It joins a quadcopter's arm tube to its folding hinge. Datum: pivot axis; x along the arm, z up from it.

- The hinge's cheeks are 13.6 mm apart before anodising and close 0.1 mm when tightened. The pivot is 4.97 mm.
- Each cheek has two stop faces, 5 mm from the pivot and 100° of travel apart.
- With the arm raised 6° above level, a lock pin seats 9.5 mm behind and 5.5 mm above the pivot, measured level. It is 4.5 mm round, 3.6 mm over flats, with a 6° wedge below. It withdraws 6.2 mm and must lock both ends of travel.
- The pin's 6.6 mm plunger enters the socket's middle.
- The tube is 16 mm outside, 14 mm inside, its axis at z 1. It starts at x 8 and must be held at a set angle, for which it has a 2.6 mm hole on top at x 17.5.
- The rotor pushes up 30 N at x 194.5.
- Three 3 mm leads pass from hinge to tube.

Yearly need: 4,000.

Thrust makes 5.8 N m at the pivot, and it should go into the cheeks, not the latch. A 21 mm collar with its face 5 mm from the pivot meets one stop raised and the other hanging. In the flight notch the upper flank stays 0.3 mm off the pin, while the wedge below presses the collar home.

The fork is 13.3 mm wide. Its ears stand 7 mm apart, so the plunger passes between them. Their 14 mm rim clears the withdrawn pin by 0.4 mm and has a notch for each end of travel.

The tube is bonded 19 mm deep in a 16.1 mm bore. 30 N, 177 mm from the bond's middle, gives a peak of 30 × 177 / (16 × 19² / 6) = 5.5 MPa, which epoxy bears. An M2.5 screw on a spot face sets the tube's angle. Leads pass a 7 × 14 mm window whose lower lip has a 3 mm radius.

It is turned from 6061-T6, then milled and anodised.

The part in CadQuery (millimetres):

```python
"""Arm socket."""

from math import cos, radians, sin, sqrt, tan
import cadquery as cq

LEAD_IN = 0.3
M25 = 2.5
DIHEDRAL, FOLD = 6, 100  # rise of a limb; its travel from stop to stop
STOP_X = 5  # the collar's face, and the two stop faces of the cheeks
PIVOT_D = 5
LOCK_X = -9.5
LOCK_Z = 5.5
LOCK_D = 4.5
LOCK_FLATS = 3.6
WEDGE_ANGLE = 6
WEDGE_HEEL = (-sqrt(LOCK_D**2 - LOCK_FLATS**2) / 2, -LOCK_FLATS / 2)
TUBE_D = 16
TUBE_WALL = 1
TUBE_RISE = 1  # the tube's axis above the pivot
SOCKET_BORE, SOCKET_FLOOR, SOCKET_MOUTH = 16.1, 8, 27  # for 16 mm tube, with 0.05 of epoxy round it
SLEEVE_D, LIP_D, LIP_L, COLLAR_D, COLLAR_L = 19, 20, 1.5, 21, 3
FORK_W, FORK_GAP, FORK_R, FORK_TOP, FORK_BOTTOM = 13.3, 7, 14, 10.5, -12
FORK_ROOT, FORK_KNEE_X, FORK_EDGE = -9.8, -0.5, 0.5
ARM_NOTCHES = [(0, 0.3, -0.03), (FOLD, 0.06, 0.3)]
NOTCH_DEPTH = 3.2  # from the seated pin to the centre of the notch's round end
CABLE_WINDOW_H, CABLE_WINDOW_R = TUBE_D - 2 * TUBE_WALL, 3.2
FAIRLEAD_R = SOCKET_FLOOR - STOP_X  # the leads turn over the window's lower lip, which is rounded right through the floor
TUBE_SCREW_X, TUBE_SCREW_Z = (SOCKET_FLOOR + SOCKET_MOUTH) / 2, TUBE_RISE + SLEEVE_D / 2 - 0.3
SPOT_FACE_D = 5


def wedge_z(x):
    """The lock pin's underside, x from its axis."""
    return WEDGE_HEEL[1] + (x - WEDGE_HEEL[0]) * tan(radians(WEDGE_ANGLE))


def notch(over, under):
    """A notch round the seated lock pin, open toward -x. Its upper flank lies along the pin's slot
    and cannot drive the pin out; its lower flank lies on the wedge."""
    top, wedge, mouth = LOCK_FLATS / 2 + over, radians(WEDGE_ANGLE), -2 * LOCK_D
    radius = (top + under - wedge_z(NOTCH_DEPTH)) / (1 + 1 / cos(wedge))
    low = NOTCH_DEPTH + radius * sin(wedge)
    return (
        cq.Workplane("XZ", origin=(LOCK_X, 0, LOCK_Z))
        .moveTo(low, wedge_z(low) - under)
        .threePointArc((NOTCH_DEPTH + radius, top - radius), (NOTCH_DEPTH, top))
        .lineTo(mouth, top)
        .lineTo(mouth, wedge_z(mouth) - under)
        .close()
        .extrude(FORK_W, both=True)
    )


SLEEVE_PROFILE = [  # x, radius
    (STOP_X, COLLAR_D / 2), (STOP_X + COLLAR_L - 0.5, COLLAR_D / 2), (STOP_X + COLLAR_L + 0.75, SLEEVE_D / 2),
    (SOCKET_MOUTH - LIP_L - 1.5, SLEEVE_D / 2), (SOCKET_MOUTH - LIP_L, LIP_D / 2), (SOCKET_MOUTH - 0.4, LIP_D / 2), (SOCKET_MOUTH, LIP_D / 2 - 0.4)]

half, lip_z = FORK_W / 2, TUBE_RISE - CABLE_WINDOW_H / 2

# the fork: two quadrant ears with a notch at each travel at which the limb locks
top, bottom = [(-sqrt(FORK_R**2 - z**2), z) for z in (FORK_TOP, FORK_BOTTOM)]
socket = (
    cq.Workplane("XZ")
    .moveTo(*top)
    .threePointArc((-FORK_R, 0), bottom)
    .lineTo(FORK_KNEE_X, FORK_BOTTOM)
    .lineTo(STOP_X, FORK_ROOT)
    .lineTo(STOP_X, FORK_TOP)
    .close()
    .extrude(half, both=True)
    .cut(cq.Workplane("XY").box(4 * FORK_R, FORK_GAP, 4 * FORK_R))
)
for travel, over, under in ARM_NOTCHES:
    socket = socket.cut(notch(over, under).rotate((0, 0, 0), (0, -1, 0), travel - DIHEDRAL))

# the rim's lead-in between the cheeks
for side in (1, -1):
    lead_in = (
        cq.Workplane("XY")
        .polyline([(FORK_R - FORK_EDGE - 1, side * (half + 1)), (FORK_R + 1, side * (half + 1)), (FORK_R + 1, side * (half - FORK_EDGE - 1))])
        .close()
        .revolve(360, (0, 0, 0), (0, 1, 0))
    )
    socket = socket.cut(lead_in)

sleeve = (
    cq.Workplane("XY", origin=(0, 0, TUBE_RISE))
    .polyline([(STOP_X, 0), *SLEEVE_PROFILE, (SOCKET_MOUTH, SOCKET_BORE / 2 + 0.4), (SOCKET_MOUTH - 0.4, SOCKET_BORE / 2),
               (SOCKET_FLOOR, SOCKET_BORE / 2), (SOCKET_FLOOR, 0)])
    .close()
    .revolve(360, (0, 0, 0), (1, 0, 0))
)
socket = socket.union(sleeve)

# the cable window and its fairlead
window = cq.Sketch().rect(FORK_GAP, CABLE_WINDOW_H).vertices().fillet(CABLE_WINDOW_R)
floor = cq.Workplane("YZ", origin=(SOCKET_FLOOR, 0, TUBE_RISE))
turn_z = lip_z - FAIRLEAD_R - TUBE_RISE
socket = (
    socket
    .cut(floor.placeSketch(window).extrude(STOP_X - SOCKET_FLOOR))
    .cut(floor.placeSketch(window).revolve(90, (0, turn_z, 0), (-1, turn_z, 0)))
)

# the pivot holes and the tube's screw
result = (
    socket
    .copyWorkplane(cq.Workplane("XZ", origin=(0, -half, 0)))
    .cskHole(PIVOT_D, PIVOT_D + 2 * LEAD_IN, 90, half)
    .copyWorkplane(cq.Workplane("ZX", origin=(0, half, 0)))
    .cskHole(PIVOT_D, PIVOT_D + 2 * LEAD_IN, 90, half)
    .copyWorkplane(cq.Workplane("XY", origin=(TUBE_SCREW_X, 0, TUBE_SCREW_Z + 1)))
    .cboreHole(M25, SPOT_FACE_D, 1, 4)
)
```
